The head of our small teaching robot turns with its neck servo, and this part joins the face to that servo's case. Take the servo's output axis as vertical z, with z = 0 in the middle of the case and y rearward.

The case is 19.6 wide in x and ends at y 28. Its two bracket seats lie at z ±10.8, from y 22.6 to 28, each with screw holes for 2 mm tapping screws at x ±7.5, y 25.4. Between the seats and the axis the case is thicker, ±12.5. The seats' rear edges have a 0.5 mm chamfer.

The face's side walls have their inner surfaces at x ±15.5. Each has two M2 clearance holes, at y 9.0, z 0.5 and at y 16.0, z 1.6, with screws put in from outside. Stay between those walls.

A learner may hold the face while the servo stalls at 0.64 N m. Dry indoor use; 200 pieces a year.

The bracket must grip the rear end of the case and reach forward along both sides to the face. A cross of 1.2 mm aluminium 5052 does that with four folds, laser cut and bent without special tools.

The middle of the cross stands 0.6 mm behind the case, so the screws set the position, not the length of a moulded case. Two short legs fold over the seats at z ±10.8 and stop at y 22.8, just short of the thicker part of the case. Two wings 12 mm high fold forward along the sides to y 5. Their outer faces lie at x ±15.5, flat against the face.

The four screw holes in the legs end 0.9 mm from the start of the fold. Closer than two thicknesses, 2.4 mm, folding pulls a hole out of round. So the laser leaves these four out, and they are drilled 2.2 mm after folding and deburred inside, where the legs lie on the seats. A simple jig that locates on the wings' nut holes, before the nuts go in, keeps the face true to the servo. That makes 800 drilled holes a year.

The face's screws enter from outside, so the wings carry clinch nuts on their inner side. There the gap to the case is 14.3 − 9.8 = 4.5 mm, enough for a nut 1.65 mm high. Held at stall, the two wings share the torque as a couple of 0.64 / 0.031 = 21 N, mostly along the sheet.

The part in build123d (millimetres):

```python
"""Head bracket. Wraps round the far end of the neck servo; its wings carry the face"""

from build123d import *

T = 1.2
BEND_R = 1.2
BEND = BEND_R + T  # from the outside corner to the start of the flat
M2_CLEAR = 2.2
NUT_HOLE = 3.6
SERVO_W = 19.6
SERVO_FAR = 28
FAR_SEAT = 10.8
FAR_STEP = 22.6
HOLE_X = 7.5
FAR_HOLE = 25.4
EAR_TIP = FAR_STEP + 0.2
END_GAP = 0.6
NECK_Y, NECK_Z = -4, 137  # the servo's axis and mid-height; like FACE_AT, measured from the middle between the robot's hip axes
FACE_AT, FACE_NOD = (0, -20, 161.4), 9
FACE_X = 16.7
FACE_HOLES, HEAD_WING = [(21, -27.5), (28, -27.5)], (5, 6)  # wing: front end, half height


def level(z):
    """A sketch plane (x, y) whose sheet lies above z."""
    return Plane.XY.offset(z)


def side(x):
    """A sketch plane (y, z) for a sheet whose outer face lies at x."""
    return Plane.YZ.offset(x - T if x > 0 else x)


def across(y):
    """A sketch plane (x, z) for a sheet whose outer face lies at y."""
    return Plane.XZ.offset(-y if y > 0 else -y - T)


def outline(corners, mode=Mode.ADD):
    """A polygon in the open sketch. A corner is (u, v) or (u, v, radius)."""
    face = Face(Wire.make_polygon([c[:2] for c in corners]))
    for u, v, r in (c for c in corners if len(c) == 3):
        face = face.fillet_2d(r, [face.vertices().sort_by_distance((u, v, 0))[0]])
    add(face if face.normal_at().Z > 0 else -face, mode=mode)


def flipped(corners):
    return [(-c[0], *c[1:]) for c in reversed(corners)]


def symmetric(half):
    return half + flipped(half)


def panel(u0, u1, v0, v1, r=0, mode=Mode.ADD):
    """A rectangle between four edges."""
    outline([(u, v, r) if r else (u, v) for u, v in ((u0, v0), (u1, v0), (u1, v1), (u0, v1))], mode)


def holes(places, d):
    with Locations(*places):
        Circle(d / 2, mode=Mode.SUBTRACT)


def bend(start, end, one, other):
    """A right-angle bend along the outside corner from start to end; its two walls run away toward one and other."""
    start, end, one, other = Vector(start), Vector(end), Vector(one), Vector(other)
    with BuildSketch(Plane(start + (one + other) * BEND, x_dir=-one, z_dir=one.cross(other))) as quarter:
        Circle(BEND)
        Circle(BEND_R, mode=Mode.SUBTRACT)
        Rectangle(BEND, BEND, align=Align.MIN, mode=Mode.INTERSECT)
    extrude(quarter.sketch, amount=(end - start).length, dir=(end - start).normalized())


X, Y, Z = Vector(1, 0, 0), Vector(0, 1, 0), Vector(0, 0, 1)
BOTH = (-1, 1)
FACE_PLACE = Pos(FACE_AT) * Rot(FACE_NOD, 0, 0)
HEAD_SCREWS = [tuple((Pos(0, -NECK_Y, -NECK_Z) * FACE_PLACE * Pos(0, y, z)).position)[1:] for y, z in FACE_HOLES]

rear, half, z, x = SERVO_FAR + END_GAP + T, SERVO_W / 2, FAR_SEAT + T, FACE_X - T
front, wing = HEAD_WING
with BuildPart() as bracket:
    with BuildSketch(across(rear)):
        panel(-half, half, BEND - z, z - BEND)
        panel(BEND - x, x - BEND, -wing, wing)
    extrude(amount=T)
    for s in BOTH:
        bend((-half, rear, s * z), (half, rear, s * z), -Y, -s * Z)
        with BuildSketch(level(s * (z - T / 2) - T / 2)):
            outline(symmetric([(half, EAR_TIP, 1), (half, rear - BEND)]))
            holes([(k * HOLE_X, FAR_HOLE) for k in BOTH], M2_CLEAR)  # not laser cut: drilled after folding, as they end 0.9 from the bend
        extrude(amount=T)
        bend((s * x, rear, -wing), (s * x, rear, wing), -s * X, -Y)
        with BuildSketch(side(s * x)):
            outline([(front, -wing, 2), (rear - BEND, -wing), (rear - BEND, wing), (front, wing, 2)])
            holes(HEAD_SCREWS, NUT_HOLE)
        extrude(amount=T)

result = bracket.part
```
